An air cylinder rocks by about a degree on a 45 mm cross shaft below its end cap, and a pair of these bars, 175 mm apart along the shaft, joins cap and shaft. The cap is 220 mm square with M16 threads, 26 deep, on a 175 mm square, centred over the shaft. In service the cylinder pulls away from the shaft with 4.5 kN a bar; at rest only its weight bears down. The shaft may neither turn nor slide in the bars, and fixed plates stand 115 mm to either side of the cylinder's middle. We need 240 bars a year for dry halls.

Because the cylinder pulls upward, the shaft bears on the lower side of its hole, and that is where I put the metal: 34 mm below the hole and 9.5 above. Each screw carries 2.26 kN at 87.5 mm from the shaft, so the bar bends with 198 N m. The lower part alone, less the set screw's hole, has 6,800 mm³ and sees 29 MPa. Aluminium 6061-T6 is ample.

The section is stock flat bar, 44.5 × 88.9 mm, sawn to 264, so the cap is supported over its full width. At 87.5 mm from the middle the bar's outer face stays 5 mm inside the fixed plates.

Two 17.5 mm holes take long M16 screws from below; 110 mm screws reach 21 mm into the cap. An M10 thread from below meets the shaft, and its set screw stops turning and sliding.

The model, in CadQuery:

```python
"""Cradle bar. One of the two bars under the lift cylinder's cap; x along it, y up, the shaft at the origin."""

import cadquery as cq

INCH = 25.4
CLEAR = {3: 3.4, 4: 4.5, 5: 5.5, 6: 6.6, 8: 9, 10: 11, 12: 13.5, 16: 17.5}
LEAD = 0.5
SHAFT_D = 45
CRADLE_L, CRADLE_W, CRADLE_H, CRADLE_TOP = 264, 1.75 * INCH, 3.5 * INCH, 32
LIFT_CYL = dict(bore=200, rod=40, stroke=250, side=220, cap=55, length=430, ties=175)  # ISO 15552

low = CRADLE_TOP - CRADLE_H
underside = cq.Workplane("XZ", origin=(0, low, CRADLE_W / 2))

result = (
    cq.Workplane("XY", origin=(0, low, 0))
    .box(CRADLE_L, CRADLE_H, CRADLE_W, centered=(True, False, False))
    .faces(">Z")
    .workplane(origin=(0, 0, CRADLE_W))
    .hole(SHAFT_D)
    .faces(">Z")
    .edges("%CIRCLE")
    .chamfer(LEAD)
    .copyWorkplane(underside)
    .pushPoints([(x * LIFT_CYL["ties"] / 2, 0) for x in (-1, 1)])
    .hole(CLEAR[16], CRADLE_H)
    .copyWorkplane(underside)
    .pushPoints([(0, 0)])
    .hole(10, -low)
)
```
